Seven identical pillars go into each small robot, 70,000 a year: five hold two 3 mm plates 25 mm apart, face to face, and two hang a caster with a 1 mm flange 25 mm below the lower plate. An M3 x 6 screw comes through the plate or flange into each end, on the pillar's axis. The worst load is a hand pressing 100 N down one pillar, the nearest neighbour is a battery box 5 mm from the axis, and the owner, who has only a screwdriver and small pliers, must be able to stop the pillar from turning.

The pillar needs two coaxial threads, square ends and something for pliers to hold. Hexagon brass bar brings the flats with it and cuts and taps quickly, so each piece is sawn off, faced, chamfered, drilled and tapped from both ends.

The bar is 4.7 mm across flats. That leaves 0.85 mm of wall outside the M3 thread and keeps the corners well clear of the battery box. At the threaded section the area is 19.1 - 7.1 = 12 mm², so 100 N gives about 8 MPa, which is little for brass.

The thread is 7 mm deep in a 9 mm hole. An M3 x 6 screw enters 3 mm through a plate and 5 mm through the caster's flange, so it never bottoms. About 5.5 mm of solid metal stays between the two drill points. The outer corners are chamfered at both ends, and each thread has a small lead-in for the screw.

The part in FreeCAD (millimetres):

```python
"""Standoff."""

import math
import FreeCAD as App
import Part
from FreeCAD import Vector

POST_LEN, POST_AF = 25, 4.7
POST_THREAD, POST_DRILLED, POST_CHAMFER, TAP_DRILL = 7, 9, 0.4, 2.5  # M3 x 0.5 at both ends

corner = POST_AF / math.sqrt(3)
point = TAP_DRILL / 2 / math.tan(math.radians(59))
half = [(0, POST_DRILLED + point), (TAP_DRILL / 2, POST_DRILLED), (TAP_DRILL / 2, POST_THREAD), (1.5, POST_THREAD), (1.5, 0.15), (1.65, 0),
        (corner - POST_CHAMFER, 0), (corner + POST_CHAMFER, 2 * POST_CHAMFER)]
profile = [Vector(r, 0, z) for r, z in half + [(r, POST_LEN - z) for r, z in reversed(half)]]
turned = Part.Face(Part.makePolygon(profile + profile[:1])).revolve(Vector(0, 0, 0), Vector(0, 0, 1), 360)

hexagon = [Vector(corner * math.cos(math.radians(60 * i)), corner * math.sin(math.radians(60 * i)), 0) for i in range(6)]
bar = Part.Face(Part.makePolygon(hexagon + hexagon[:1])).extrude(Vector(0, 0, POST_LEN))
post = bar.common(turned).removeSplitter()

result = post
Part.show(result)
```
